- Carries a rear wheel of a six-wheeled rover that turns by skidding.
- Upper end: gripped between two flat plates, 35 mm apart. Their M4 screws stand 24 mm apart along the leg and 20 across. The middle of that pattern is the datum, and the plates reach 22 mm past it.
- Lower end: the wheel's 12 mm axle crosses the leg 406 mm from the datum, parallel to the screws. A 3 mm cross pin sits 14 mm beyond it.
- Plugs are made to suit both ends. One takes the screws, the other holds the axle's flats.
- The leg slopes 30.6 degrees below level.
- Wheel load: 235 N up, and 141 N sideways when it skids. Both act at the ground, 80 mm below the axle and 90 mm outboard of the leg's middle.
- Stones, dust and rain. Two a year.

The leg is bent in two planes at once, so I want a section that is equally stiff both ways and closed against twist: square tube, 35 mm to fill the gap between the plates.

The worst place is where the plates end, 384 mm from the axle. Weight gives 235 x 0.384 x cos 30.6 = 78 N m in the upright plane. Sideways, skidding gives 141 x 0.425 = 60 N m, as it acts at the ground, and the weight's offset adds 235 x 0.09 x sin 30.6 = 11. With a 2 mm wall the section modulus is 2,750 mm3, so the corner sees 54 MPa. 6061-T6 yields at 276, which leaves room for hard knocks.

It is a straight piece, sawn to 444 mm, 19 mm past the datum and the axle. All holes go through both walls in one jig, so that screws, axle and pin stand square: four of 4.5 mm, one of 12.1 and one of 3. Nothing is welded, so the tube keeps its full temper and a bent leg is replaced from stock.

The model, in OpenSCAD:

```openscad
// Long leg. x runs down the leg, from an origin 97 mm short of the datum in the
// middle of the four screws. Screws, axle and pin lie along z.

$fn = 96;
eps = 0.01;

PIVOT_HEIGHT = 330;
CLEARANCE = 4.5;  // M4
LEG = 35;
LEG_WALL = 2;
WHEEL_R = 80;
REAR_X = 433;
KNEE_RISE = 6;

KNEE = [0, PIVOT_HEIGHT + KNEE_RISE];
LONG_LEG = norm([REAR_X, WHEEL_R] - KNEE);

// every leg joint has the same four M4
SCREW_ALONG = 24;
SCREW_ACROSS = 20;
PLUG_LENGTH = 38;
AXLE_END = 19;

LONG_JOINT = 97;
AXLE_HOLE = 12.1;
PLUG_PIN = 3;
PLUG_PIN_AT = 14;
SIDES = [-1, 1];

// The screws of a leg joint.
function four(middle) =
    [for (u = SIDES, v = SIDES) [middle + u * SCREW_ALONG / 2, v * SCREW_ACROSS / 2]];

module bore(places, d) {
    for (p = places)
        translate(p)
            cylinder(d = d, h = LEG + 2 * eps, center = true);
}

module square_tube(size, wall, start, end) {
    translate([start, 0, 0])
        rotate([90, 0, 90])
            linear_extrude(end - start)
                difference() {
                    square(size, center = true);
                    square(size - 2 * wall, center = true);
                }
}

joint = LONG_JOINT;
axle = LONG_LEG;

difference() {
    square_tube(LEG, LEG_WALL, joint - PLUG_LENGTH / 2, axle + AXLE_END);
    bore(four(joint), CLEARANCE);
    bore([[axle, 0]], AXLE_HOLE);
    bore([[axle + PLUG_PIN_AT, 0]], PLUG_PIN);
}
```
